On the right side of a display terminal, the rear cover has a notch so that it can slide past the mains switch. We need the piece that closes this notch and frames the switch.

Datum: centre of the switch's front flange (21 long by 15 high); sizes in mm. The rocker is 16.6 by 11, and the switch may stand 1.3 further out. The cover's 3 mm wall has its outer face 0.1 outward at the notch's rear end, which lies 15 behind the datum and is 27 high. The cover slides on last, forward; its notch is open in front, and widens toward there by 1 degree above and below.

The piece mounts on the collar's rear face, 21.9 ahead at switch height and leaning back 27 degrees. Two tabs there, 4.5 to 9.5 outward, form a channel 49.6 wide and 2.1 high, centred 4.2 up the slope. A slot in the face, 30 long and centred 8.7 up the slope, ends 5.5 outward.

It must be V-0, fit without tools, and suit 150,000 a year.

The piece has to hold itself on the collar, then guide and trap the cover's wall. Injection-moulded ABS V0 gives all of that in one part.

The face is 1.8 mm thick and stands 1.5 mm outside the switch flange, more than the 1.3 mm float. It is 30 mm high, so it laps the 27 mm notch by 1.5 mm above and below at the rear end, and still by 0.7 mm in front, where the notch is wider. The opening is 19 by 13 mm: it clears the rocker and still covers the flange's edge by 1 mm all round. Its sides flare outward by 5 degrees.

A base 1.8 mm thick and 49 mm long slides into the channel from the side. A 0.5 mm barb clicks into the collar's slot, and two ears stop 0.2 mm from the tabs.

At the rear a tongue passes through the notch and runs behind the cover's wall with 0.5 mm of play. Bevels 1 mm deep on plate and tongue lead the wall in as the cover slides forward.

CAD program (CadQuery, mm):

```python
"""Switch plate. x runs outward, y rearward and z up; the brief's datum lies at (143.5, 126, 14)."""

from math import radians, tan
import cadquery as cq

DRAFT = 1
LEAN, FRAME_Z = 23, 60
SOLE_T = 1.5
SCREEN = cq.Location((0, 0, SOLE_T + FRAME_Z), (1, 0, 0), -LEAN)
BACK = 104
BODY_TILT = 4
BODY = cq.Location((0, 0, SOLE_T + 15), (1, 0, 0), BODY_TILT)
TO_BODY = BODY.inverse * SCREEN
NOTCH_END, NOTCH_Z, NOTCH_H = 141, 14, 27
BARRIER_X = 145
BARRIER_T = 1.8
TONGUE_IN, LEAD_IN, STOP_X = 4.9, 1, 153.2  # a plate's tongue, its lead-ins for the enclosure, and the ears that stop it
BASE_Z, BASE_W, PASS_Z, PASS_X = (-2, 47), 9.5, (12, 42), 149  # a barrier plate's base, and the collar's gap under it
SWITCH_Y = 126


def in_body(y, z):
    """A point of the screen frame's side view, in the body frame."""
    return (TO_BODY * cq.Location((0, y, z))).toTuple()[0][1:]


def collar_at(z):
    y0, z0 = in_body(BACK, 0)
    return y0 + (z - z0) * tan(radians(LEAN + BODY_TILT))


def barrier_barb():
    """Clicks into the collar's gap as the base slides under its tabs."""
    outline = [(BARRIER_X + 1, 0.5), (BARRIER_X + 1, 0), (PASS_X - 0.8, -0.5), (PASS_X - 0.1, -0.5), (PASS_X - 0.1, 0.5)]
    return cq.Workplane("XY", origin=(0, BACK, PASS_Z[1] - 1)).polyline(outline).close().extrude(-5)


def barrier_ear(z):
    """At both ends of the base; they stop it against the collar's tabs."""
    return cq.Workplane("XY", origin=(STOP_X, BACK + 0.1, z)).box(
        BARRIER_X + BASE_W - STOP_X, BARRIER_T - 0.2, 2.1, centered=False
    )


def barrier_lead_in():
    """The bevel inside the plate's rear edge, which guides the enclosure's wall in."""
    outline = [(0, -2.1), (LEAD_IN, -0.3), (LEAD_IN, 0), (0, 0)]
    return (
        cq.Workplane("XY", origin=(BARRIER_X, NOTCH_END, NOTCH_Z - NOTCH_H))
        .polyline(outline).close()
        .extrude(2 * NOTCH_H)
    )


low, high, end = NOTCH_Z - NOTCH_H / 2 - 1.5, NOTCH_Z + NOTCH_H / 2 + 1.5, NOTCH_END - 0.3

plate = (
    cq.Workplane("YZ", origin=(BARRIER_X, 0, 0))
    .polyline([(collar_at(low) + 1, low), (end, low), (end, high), (collar_at(high) + 1, high)]).close()
    .extrude(BARRIER_T)
)

base = (
    cq.Workplane("YZ", origin=(BARRIER_X, BACK + BARRIER_T / 2, sum(BASE_Z) / 2))
    .rect(BARRIER_T, BASE_Z[1] - BASE_Z[0])
    .extrude(BASE_W, taper=0.6)
    .union(barrier_barb())
    .union(barrier_ear(BASE_Z[0] - 1.8))
    .union(barrier_ear(BASE_Z[1] - 0.3))
)
plate = plate.union(cq.Workplane(obj=base.val().moved(TO_BODY))).cut(barrier_lead_in())

tongue = (
    cq.Workplane("XY", origin=(BARRIER_X, 0, low))
    .polyline([
        (LEAD_IN, end - 1.8), (LEAD_IN, end), (-TONGUE_IN, end + 0.1), (-TONGUE_IN, end + 2.5),  # behind the enclosure's wall
        (-TONGUE_IN - LEAD_IN, end + 5), (-TONGUE_IN - 2, end + 5), (-TONGUE_IN - 2, end - 1.6),
    ]).close()
    .extrude(high - low)
)
tongue_sides = (
    cq.Workplane(cq.Plane((BARRIER_X + LEAD_IN, end, NOTCH_Z), (0, 1, 0), (-1, 0, 0)))
    .rect(20, NOTCH_H - 4)
    .extrude(8, taper=DRAFT)
)
plate = plate.union(tongue.intersect(tongue_sides))

window = (
    cq.Workplane("YZ", origin=(BARRIER_X, SWITCH_Y, NOTCH_Z))
    .placeSketch(cq.Sketch().rect(19, 13).vertices().fillet(1))
    .extrude(BARRIER_T, taper=-5)
)
result = plate.cut(window)
```
